- Pivot for the hand-posed arm of a life-size figure. It carries the arm and the spring stack that gives the joint its friction.
- Datum: outer face of a 20 mm aluminium plate; outward is positive.
- Inward: a bore of 18 mm, 16 deep, then a 10.5 mm hole through the plate. Behind it is a beam with an M8 thread, 24 deep.
- Outward: friction washer from 0 to 2 mm; arm, bored 18 mm, from 2 to 42; second friction washer to 44; a 4 mm steel washer that must not turn; two disc springs of 12.2 mm bore, 2.7 mm high together when pressed by 1,150 N; a 2.5 mm washer of 13 mm bore; a 2 mm washer of 8.4 mm bore, whose outer face, at 55.2 mm, is the nut's seat.
- The spring force must be adjustable.
- Worst load: 150 N sideways on the hand, 694 mm below the pivot.
- 80 a year, indoors.

The side pull decides this part: 150 × 694 = 104 N m. On a journal of 17.95 mm that is 183 MPa, which C45 takes. An M8 thread couldn't, so it must see no bending.

One diameter therefore runs from 16 mm inside the plate to 43 mm outside it. The plate's bore takes the moment. The M8 stud behind passes through a 10.5 mm hole with clearance, engages 22 mm of the beam's thread and is only pulled. It has a 1 mm fillet at its root.

The journal ends inside the second friction washer, so it never stops the clamping. Then comes a 12 mm seat for the springs. Two flats, 8 mm apart, hold the steel washer and also take a spanner when the axle is screwed in. The last 12 mm are M8 for a lock nut that sets the force.

It is turned from both ends, with the whole journal in one chucking.

CAD program (FreeCAD, mm):

```python
"""Shoulder axle. One diameter sits in the plate and carries the arm, so the M8 stud into the beam is only pulled. Beyond the arm: a seat for the springs, with flats for a spanner and the keyed washer, and M8 for the lock nut"""

import math

import FreeCAD as App
import Part
from FreeCAD import Vector

SIDE_NAME = {1: "left", -1: "right"}  # the figure's own
SIDES = tuple(SIDE_NAME)
AXLE_SEAT = 16
STUD_FILLET = 1
AXLE_D = 18
SPRING_SEAT_D = 12
AXLE_PLAY, AXLE_STUD, AXLE_JOURNAL, SPRING_SEAT, AXLE_END, AXLE_FLATS, RELIEF_D, RELIEF_W = 0.05, 26, 43, 52.5, 67, 8, 6.2, 2.5
AXLE_START = -AXLE_SEAT - AXLE_STUD
LEAD_IN = 0.5


def section(points):
    """The corners (radius, z) of a half section, in the XZ plane."""
    return [Vector(x, 0, z) for x, z in points]


r, seat, relief = (AXLE_D - AXLE_PLAY) / 2, (SPRING_SEAT_D - AXLE_PLAY) / 2, SPRING_SEAT + RELIEF_W

# the fillet between the stud and the shoulder
bend = STUD_FILLET * (1 - math.sqrt(0.5))
fillet = section([(4, -AXLE_SEAT - STUD_FILLET), (4 + bend, -AXLE_SEAT - bend), (4 + STUD_FILLET, -AXLE_SEAT)])

stud = section([(0, AXLE_START), (3.1, AXLE_START), (4, AXLE_START + 0.9)])
body = section([(r - LEAD_IN, -AXLE_SEAT), (r, LEAD_IN - AXLE_SEAT),
                (r, AXLE_JOURNAL - LEAD_IN), (r - LEAD_IN, AXLE_JOURNAL), (seat, AXLE_JOURNAL), (seat, SPRING_SEAT - LEAD_IN), (seat - LEAD_IN, SPRING_SEAT),
                (RELIEF_D / 2, SPRING_SEAT), (RELIEF_D / 2, relief), (4, relief), (4, AXLE_END - LEAD_IN), (4 - LEAD_IN, AXLE_END), (0, AXLE_END)])

outline = Part.Wire(
    Part.makePolygon(stud + [fillet[0]]).Edges
    + [Part.Arc(*fillet).toShape()]
    + Part.makePolygon([fillet[2]] + body + [stud[0]]).Edges
)
axle = Part.Face(outline).revolve(Vector(0, 0, 0), Vector(0, 0, 1), 360)

flats = [
    Part.makeBox(SPRING_SEAT_D, 4, SPRING_SEAT + 1 - AXLE_JOURNAL,
                 Vector(-SPRING_SEAT_D / 2, s * (AXLE_FLATS / 2 + 2) - 2, AXLE_JOURNAL))
    for s in SIDES
]

result = axle.cut(flats).removeSplitter()
Part.show(result)
```
